- Job: joins the moving end of an energy chain to the deck of a travelling carriage.
- Datum: centre of the chain's end bracket, seen along the track.
- Deck: its edge lies 385 mm to one side; its top is 160 mm and its underside 195 mm below the datum.
- Chain bracket: 160 wide and 40 high, with two M6 threads 14 deep, 60 mm each side of the datum.
- Lines: two 25 mm hoses and a 16 mm cable leave the bracket within 37 mm each side of the datum. The hoses come with their ends fitted and must go in without taking these off.
- Below: a fixed tray, 380 mm under the datum.
- Load: allow 200 N at the datum, along the track.
- Indoors, with scale and oil. 6 a year.

The chain's end stands well above the deck and far outside it, so I cut one L-shaped plate: an arm from the deck's edge and an upright 150 mm wide. Laser-cut S355 needs no tooling and welds straight to the deck. A step of 40 × 25 mm hooks under the deck, which locates the plate and gives a second seam.

The load acts across the plate. At the deck's edge the arm is 60 mm deep and 12 thick: 200 N × 385 mm over 1,440 mm³ is 53 MPa in bending. The datum lies 190 mm above the arm's middle, so twist adds about 15 MPa of shear.

For the made-up hoses the upright has a slot 84 mm wide, open at the top. Its floor lies 15 mm below the datum, just under the largest hose. Two 6.6 mm holes beside it take the bracket's screws. The inner corner between arm and upright has a radius of 60 mm, so the load turns without a notch.

The part in FreeCAD (millimetres):

```python
"""Chain driver. It reaches from the rear edge of the deck over the tray."""

import FreeCAD as App
import Part
from FreeCAD import Vector

CLEAR = {4: 4.5, 5: 5.5, 6: 6.6, 8: 9, 10: 11, 12: 13.5}
OUTRIGGER_HEIGHT = 160
FOOT_THICK = 20
OUTRIGGER_TOP = FOOT_THICK + OUTRIGGER_HEIGHT
TRAY_WALL = 4
CHAIN_X = 640
CHAIN_RADIUS = 200
CHAIN_SIDE = 60
ANCHOR_WIDTH = 150
ANCHOR_HEIGHT = 52
ANCHOR_THICK = 12
ANCHOR_SLOT = (84, 15)  # width, and floor under the middle: open at the top, so that made-up hoses are laid in
CHAIN_LOW = OUTRIGGER_TOP + TRAY_WALL + ANCHOR_HEIGHT / 2
CHAIN_HIGH = CHAIN_LOW + 2 * CHAIN_RADIUS
DECK_TOP = 450
DECK_THICK = 35
DECK_WIDTH = 510
DECK_UNDER = DECK_TOP - DECK_THICK


def outline(*corners):
    """A blank through corners (x, y), or (x, y, radius) where one is rounded."""
    points = [Vector(c[0], c[1], 0) for c in corners]
    blank = Part.Face(Part.makePolygon(points + points[:1])).extrude(Vector(0, 0, ANCHOR_THICK))
    for x, y, radius in [c for c in corners if len(c) == 3]:
        middle = Vector(x, y, ANCHOR_THICK / 2)
        blank = blank.makeFillet(radius, [e for e in blank.Edges if e.CenterOfMass.distanceToPoint(middle) < 0.001])
    return blank


def make_chain_plate(blank):
    """A plate that carries an end of the chain, about the origin."""
    slot = Part.makeBox(ANCHOR_SLOT[0], ANCHOR_HEIGHT, ANCHOR_THICK + 2, Vector(-ANCHOR_SLOT[0] / 2, -ANCHOR_SLOT[1], -1))
    slot = slot.makeFillet(10, [e for e in slot.Edges if abs(e.CenterOfMass.z - ANCHOR_THICK / 2) < 0.001])
    holes = [Part.makeCylinder(CLEAR[6] / 2, ANCHOR_THICK + 2, Vector(side, 0, -1)) for side in (CHAIN_SIDE, -CHAIN_SIDE)]
    return blank.cut([slot] + holes)


x, z, edge, top, under = ANCHOR_WIDTH / 2, ANCHOR_HEIGHT / 2, DECK_WIDTH / 2 - CHAIN_X, DECK_TOP - CHAIN_HIGH, DECK_UNDER - CHAIN_HIGH

result = make_chain_plate(outline((edge, top), (edge, under), (edge - 40, under), (edge - 40, under - 25), (x, under - 25, 100), (x, z, 8), (-x, z, 8), (-x, top, 60)))
Part.show(result)
```
